Eight AA cells, 184 g, lie in a tray on a flat base and must stay in their places when the model is turned over, behind a cover that opens only with a screwdriver; 3,000 are needed a year for indoor use. Measured from the middle of the base's top face, the base is 88 mm (x) by 114 mm (y) with corners cut 8.5 x 4 mm, its locating rim stands 1.4 mm inside the two x ends and 2.8 mm high, and bosses with M2 threads end 14.8 mm up at (±39.4, 0). The cells run along y and reach 15.5 mm up; a slide switch 6.9 mm high lies at y = −16 against the +x end, with a lever 4 mm wide and 3 mm high that travels 4 mm, centred 3.45 mm up, and needs holding down.

A cup in moulded ABS covers cells, switch and bosses in one piece and draws straight off its core. Walls and roof are 1.2 mm, drafted 0.6°, and stand 20 mm high. The end walls drop over the base's rim with 0.2 mm of play, so the rim locates the cover and the screws only hold it.

Two ribs cross the roof at y = ±25 mm, over the middle of each cell. They end 16 mm up, 0.5 mm above the cells, so a cell cannot climb out of the tray. A small blade ends 0.15 mm above the switch and keeps it down.

The lever gets a notch 9.6 mm wide, its width plus travel and 1.6 mm. The notch is open at the rim, so the cover lifts off past the lever. Two sunk seats leave 1.2 mm under the M2 heads, and a 4 mm screw then has 2.8 mm of thread.

CAD program (FreeCAD, mm):

```python
"""Battery cover, as it stands on the base. z = 0 is the underside of the base's 1.5 mm floor, so heights here are 1.5 more than those measured from its top face."""

import math
import FreeCAD as App
import Part
from FreeCAD import Vector

DRAFT, SHUT_OFF = 0.6, 3  # degrees on walls, and where steel shuts on steel
WALL = 1.2
BOX_L, BOX_H, BOX_R, BOX_FACET, BOX_EDGE = 88, 21.5, 4, 4, 0.6
BOX_W = 114
BOX_FLOOR = 1.5
SKIRT_L = 8.5
CELL_D = 14.3
CELL_L = 50.3
HOLDER_FLOOR = 1.2
BOX_SCREW_X = 39.4
BOX_SEAT = 17.5
INSERT_D = 3
SWITCH_AT = (34.6, -16)
SWITCH_SIZE = (12.7, 6.9, 8)
SWITCH_LEVER = (4, 3, 4)
SWITCH_TRAVEL = 4


def oblong(length, width, z, at):
    x, y = at[0] - length / 2, at[1] - width / 2
    return Part.makePolygon([
        Vector(x, y, z),
        Vector(x + length, y, z),
        Vector(x + length, y + width, z),
        Vector(x, y + width, z),
        Vector(x, y, z),
    ])


def drafted_block(length, width, at, z0, z1, taper):
    """Upright block, length x width at z0, that narrows toward z1 by taper degrees a side."""
    d = 2 * (z1 - z0) * math.tan(math.radians(taper))
    return Part.makeLoft([oblong(length, width, z0, at), oblong(length - d, width - d, z1, at)], True, True)


def bosses(points, d, z0, z1):
    """Feature: drafted bosses with their tips at z0 and their roots at z1."""
    root = d / 2 + (z1 - z0) * math.tan(math.radians(DRAFT))
    return [Part.makeCone(d / 2, root, z1 - z0, Vector(x, y, z0)) for x, y in points]


def bores(points, d, z0, z1):
    """Feature: cored holes with their ends at z0, opening toward z1."""
    return bosses(points, d, z0, z1)


CELL_Z = HOLDER_FLOOR + CELL_D / 2
BOX_SCREWS = [(side * BOX_SCREW_X, 0) for side in (-1, 1)]
SWITCH_Z = BOX_FLOOR + SWITCH_SIZE[1] / 2


def box_outline(inset=0, z=0):
    x, y = BOX_L / 2, BOX_W / 2
    end = [(x - SKIRT_L, -y), (x, BOX_FACET - y), (x, y - BOX_FACET), (x - SKIRT_L, y)]
    corners = [Vector(a, b, z) for a, b in end + [(-a, -b) for a, b in end]]
    normals = []  # outward, of the side that starts at each corner
    for i, corner in enumerate(corners):
        side = corners[(i + 1) % len(corners)] - corner
        normals.append(Vector(side.y, -side.x, 0).normalize())

    r = BOX_R - inset  # the corner arcs keep their centres at every inset
    arcs = []
    for i, corner in enumerate(corners):
        n1, n2 = normals[i - 1], normals[i]
        centre = corner - (n1 + n2) * (BOX_R / (1 + n1.dot(n2)))
        middle = (n1 + n2).normalize()
        arcs.append((centre + n1 * r, centre + middle * r, centre + n2 * r))

    edges = []
    for i, arc in enumerate(arcs):
        edges.append(Part.Arc(*arc).toShape())
        edges.append(Part.LineSegment(arc[2], arcs[(i + 1) % len(arcs)][0]).toShape())
    return Part.Wire(edges)


def cover_form(inset):
    top = BOX_H - inset
    lean = (top - BOX_FLOOR) * math.tan(math.radians(DRAFT))
    form = Part.makeLoft([box_outline(inset, BOX_FLOOR), box_outline(inset + lean, top)], True, True)
    return form.makeFillet(BOX_EDGE, [e for e in form.Edges if e.CenterOfMass.z > top - 0.01])


def lever_notch():
    """In the cover's front wall, open at the rim"""
    return drafted_block(6, SWITCH_LEVER[0] + SWITCH_TRAVEL + 1.6, (BOX_L / 2, SWITCH_AT[1]),
                         BOX_FLOOR, SWITCH_Z + SWITCH_LEVER[1] / 2 + 0.5, SHUT_OFF)


cell_top, switch_top = BOX_FLOOR + CELL_Z + CELL_D / 2 + 0.5, BOX_FLOOR + SWITCH_SIZE[1] + 0.15
cover = cover_form(0).cut(cover_form(WALL))

ribs = []
for y in (-CELL_L / 2, CELL_L / 2):  # ribs that keep the cells down
    rib = [(y - 0.45, cell_top), (y + 0.45, cell_top), (y + 0.52, BOX_H - 0.6), (y - 0.52, BOX_H - 0.6)]
    reach = BOX_L / 2 - 0.9
    profile = Part.makePolygon([Vector(-reach, a, b) for a, b in rib + rib[:1]])
    ribs.append(Part.Face(profile).extrude(Vector(2 * reach, 0, 0)))

keeper = drafted_block(5, 0.9, (BOX_L / 2 - WALL - 2.4, SWITCH_AT[1]), switch_top, BOX_H - 1, -DRAFT)  # keeps the switch down
cover = cover.multiFuse(ribs + [keeper]).removeSplitter()
cover = cover.cut(lever_notch())

cover = cover.multiFuse(bosses(BOX_SCREWS, 2 * INSERT_D + WALL, BOX_SEAT - WALL, BOX_H - 0.9)).removeSplitter()
for bore in bores(BOX_SCREWS, 4.4, BOX_SEAT, BOX_H + 1):
    cover = cover.cut(bore)
for x, y in BOX_SCREWS:
    cover = cover.cut(Part.makeCylinder(2.4 / 2, BOX_H, Vector(x, y, 0)))  # M2, clearance hole to ISO 273

result = cover
Part.show(result)
```
